A wheelchair's parking brake stops the motor through a friction disc, and this hub carries the disc's torque, 2.4 N m in both directions, to the shaft while the disc floats along it. Measured outward from the shaft's shoulder, the shaft end is 7.96 mm across and 7 mm long with a flat 2.98 mm from its axis, the disc lies between 3.5 and 7.7 mm and has a hexagon hole 12.3 mm across flats, which is full from 4.2 to 7.4 mm and has a 0.4 mm lead-in before that, and a fixed plate begins at 7.7 mm. The hub also has to pass through the 15 mm bore of the brake's moving plate, and the disc is fitted over it later, from outside; the yearly need is 10,000.

A short prism with a shaped bore, 10,000 times a year, is what pressing and sintering do well: hexagon and flat both come from the pressing tools, with no broaching.

The hexagon is 12 mm across flats, 0.3 mm under the disc's hole, so the disc slides freely. Its corners are rounded 0.8 mm, which leaves 13.6 mm across them and clears the 15 mm bore. The thinnest wall, at the flats beside the round part of the bore, is 2 mm.

The bore is 8 mm with a flat 3 mm from the axis, so the flat carries the torque. Both stand 0.02 mm off the shaft, and retaining compound fills that gap and keeps the hub from sliding out against the fixed plate.

At 7 mm long, the hub ends flush with the shaft and 0.7 mm short of the fixed plate, and its full hexagon, which ends at 6.6 mm, drives the disc's over 2.4 mm. The outer end has a 0.4 mm lead-in to find the disc's hole. A flat land 0.2 mm wide runs round it, so that the punch has no feather edge.

The part in CadQuery (millimetres):

```python
"""Brake hub."""

import math

import cadquery as cq

HEX_AF = 12
HEX_L = 7
HEX_BORE = 8
HEX_FLAT = 3
HEX_LEAD_IN = 0.4
HEX_LAND = 0.2
HEX_CORNER_R = 0.8


def hexagon(across_flats, length, corner_r):
    return (
        cq.Workplane("XY")
        .polygon(6, across_flats / math.cos(math.pi / 6))
        .extrude(length)
        .edges("|Z")
        .fillet(corner_r)
    )


# lead-in for the disc
lead_in = (
    hexagon(HEX_AF - 2 * HEX_LAND, HEX_L, HEX_CORNER_R - HEX_LAND)
    .faces(">Z")
    .edges()
    .chamfer(HEX_LEAD_IN)
)

half_flat = math.sqrt((HEX_BORE / 2) ** 2 - HEX_FLAT**2)
bore = (
    cq.Workplane("XY")
    .moveTo(HEX_FLAT, half_flat)
    .threePointArc((-HEX_BORE / 2, 0), (HEX_FLAT, -half_flat))
    .close()
    .extrude(HEX_L)
)

hub = hexagon(HEX_AF, HEX_L - HEX_LEAD_IN, HEX_CORNER_R).union(lead_in).cut(bore)

result = hub
```
